A 90 kg battery sits low in the hull of an amphibious carrier. Two identical holders keep it down, even if the carrier turns over. Please design one; we need 200 a year.

Datum: the frame rails' top face, on the battery's centre line.
- The battery is 380 mm wide. It rests on sponge pads, and its flat top stands 223.5 mm above the datum when the pads are squeezed as they should be.
- The two rails' flat tops run from 224 to 248 mm on either side of the centre line. Each has an M6 thread at 236 mm.
- A tray already stops the battery from sliding, after 4 mm of play on each side.
- Cable trunking runs along both sides, 196.5 mm from the centre line and from 190 to 270 mm above the datum. It is unscrewed before the holders come off.
- Turned over, the two holders share the battery's weight, 883 N, and the push of the squeezed pads, which is at least as much again.
- The battery must lift straight up once the holders are off. The hull can be damp.

Right way up, the pads carry at least the battery's 883 N at their proper squeeze, or it would sink lower. Turned over, they push it against the clamps along with its weight. Each clamp takes half of 1766 N, so 442 N in each leg. A single strip of 3 mm S235, 80 mm wide, goes up one side, over the top and down the other.

The foot is the weak place. From the leg to the edge of the screw's head is 36.5 mm, which makes 16.1 Nm on a section modulus of 120 mm3, or 134 MPa against 235. A strip 40 mm wide would have only 60 mm3 and see 269 MPa, so its feet would bend. At 80 mm the pads may push with up to 1766 N, which makes 201 MPa.

The top's underside is exactly 223.5 mm above the feet's. Screwing the feet down flat therefore squeezes the pads by the right amount, with nothing to adjust. The legs stand 3 mm clear of the battery on each side, but only 0.5 mm clear of the trunking, so the width over them must be held to 392 mm, +0/-1. The tray's 4 mm of play would let the battery stand 1 mm into a leg's place. The trunking leaves the legs no room to stand further out, so the tray's designer is asked for a 2 mm strip glued inside each side of the tray. That leaves 2 mm of play, and the tray stops the battery before it reaches a leg. The tray still lacks these strips; until they are in, an off-centre battery can block or push a leg. The feet run out to 248 mm, flush with the rails' tops, with a 6.6 mm hole in each.

The strip is laser-cut and gets four bends, the feet first. Powder coating keeps the damp off.

The part in CadQuery (millimetres):

```python
"""Battery clamp."""

import cadquery as cq

CHANNEL_TOP = 400
INNER_X = 212
INNER_FLANGE = 36
CROSS = 40
CROSS_Z = 315
SHELF_X = 236
BATTERY = (380, 700, 280)
TRAY_T = 3
PAD_GAP = 5.5
CLAMP_W, CLAMP_T = 80, 3  # the feet need this width when the carrier lies upside down
TRAY_Z = CROSS_Z + CROSS / 2
BATTERY_Z = TRAY_Z + TRAY_T + PAD_GAP
PLATE_X = INNER_X + INNER_FLANGE
CLEARANCE = {3: 3.4, 4: 4.5, 5: 5.5, 6: 6.6, 8: 9, 10: 11, 12: 13.5}

mid, leg, top = CLAMP_T / 2, BATTERY[0] / 2 + 4.5, BATTERY_Z + BATTERY[2] - CHANNEL_TOP + CLAMP_T / 2
outside = [
    (-PLATE_X, CLAMP_T),
    (-leg - mid, CLAMP_T),
    (-leg - mid, top + mid),
    (leg + mid, top + mid),
    (leg + mid, CLAMP_T),
    (PLATE_X, CLAMP_T),
]
inside = [
    (PLATE_X, 0),
    (leg - mid, 0),
    (leg - mid, top - mid),
    (-leg + mid, top - mid),
    (-leg + mid, 0),
    (-PLATE_X, 0),
]

clamp = cq.Workplane("XZ").polyline(outside + inside).close().extrude(CLAMP_W / 2, both=True)

# inner, then outer radii of the four bends
clamp = (
    clamp.edges("|Y")
    .filter(lambda e: abs(e.Center().x) < SHELF_X and mid < e.Center().z < top)
    .fillet(CLAMP_T)
)
clamp = (
    clamp.edges("|Y")
    .filter(lambda e: abs(e.Center().x) < SHELF_X and not mid < e.Center().z < top)
    .fillet(2 * CLAMP_T)
)

holes = (
    cq.Workplane("XY")
    .pushPoints([(-SHELF_X, 0), (SHELF_X, 0)])
    .circle(CLEARANCE[6] / 2)
    .extrude(CLAMP_T)
)

result = clamp.cut(holes)
```
